- Closes one side of a drilling machine's control console, and comes off for access to the electrical starter and hoses.
- Datum: x from the front face of the machine's deck, z from the floor.
- It lies on three upright plate edges, each 15 mm wide, centred at x 2,757.5, 2,992.5 and 3,332.5. Each has M6 threads at z 820, 1,040 and 1,260.
- The deck's top is at z 650. The front two uprights carry a lid whose top is at z 1,550; behind them the desk's top is at z 1,410.
- It may stand out up to 25 mm from the uprights.
- No working load; splashes, dust and knocks.
- One person must be able to lift it off.
- 120 a year.

One person has to handle this cover, so weight sets the thickness. The area is about 0.49 m². In 3 mm sheet that weighs 11.5 kg; 5 mm would weigh 19.

A flat sheet is enough, because three uprights back it and no span is wider than 340 mm. It is laser-cut from S235 with its nine 6.6 mm holes in the same cut, and needs no bending.

The outline follows the console in one step: up to 1,550 mm over the front uprights, and 1,410 over the desk. It overlaps the outer uprights by 3 mm. The lower edge stops 1 mm above the deck, so the sheet doesn't rest on it while the screws go in. Outer top corners have 5 mm radii, and the inner corner of the step 10.

The model, in CadQuery:

```python
"""Console cover, drawn flat: x runs from the deck's front face, y is the height above the floor, and z = 0 is the middle of the sheet's thickness."""

import cadquery as cq


def both(size, middle=0):
    return middle - size, middle + size


def grid(xs, ys):
    return [(x, y) for x in xs for y in ys]


def row(first, pitch, count):
    return [first + k * pitch for k in range(count)]


SHEET = 3
WEB = 15
CLEAR = {3: 3.4, 4: 4.5, 6: 6.6, 8: 9, 10: 11, 12: 13.5, 16: 17.5, 20: 22}  # ISO 273
DECK_Z = 650
PILLAR_X = 2875
PILLAR_HALF = 125
PILLAR_Z = 1547
PILLAR_FRONT, PILLAR_REAR = both(PILLAR_HALF, PILLAR_X)
CHEEK_X = both(PILLAR_HALF - WEB / 2, PILLAR_X)
DESK_X, DESK_Z = 3340, 1410
COVER_SCREW_X = (*CHEEK_X, DESK_X - WEB / 2)
COVER_SCREW_Z = row(820, 220, 3)

top = PILLAR_Z + SHEET
# (x, y, corner radius)
corners = [
    (PILLAR_FRONT - 3, DECK_Z + 1, 0),
    (DESK_X + 3, DECK_Z + 1, 0),
    (DESK_X + 3, DESK_Z, 5),
    (PILLAR_REAR + 15, DESK_Z, 10),
    (PILLAR_REAR, top, 5),
    (PILLAR_FRONT - 3, top, 5),
]

cover = (
    cq.Workplane("XY", origin=(0, 0, -SHEET / 2))
    .polyline([(x, y) for x, y, _ in corners])
    .close()
    .extrude(SHEET)
)
for x, y, radius in corners:
    if radius:
        cover = cover.edges(cq.selectors.NearestToPointSelector((x, y, 0))).fillet(radius)

result = (
    cover.faces(">Z")
    .workplane(origin=(0, 0, 0))
    .pushPoints(grid(COVER_SCREW_X, COVER_SCREW_Z))
    .hole(CLEAR[6])
)
```
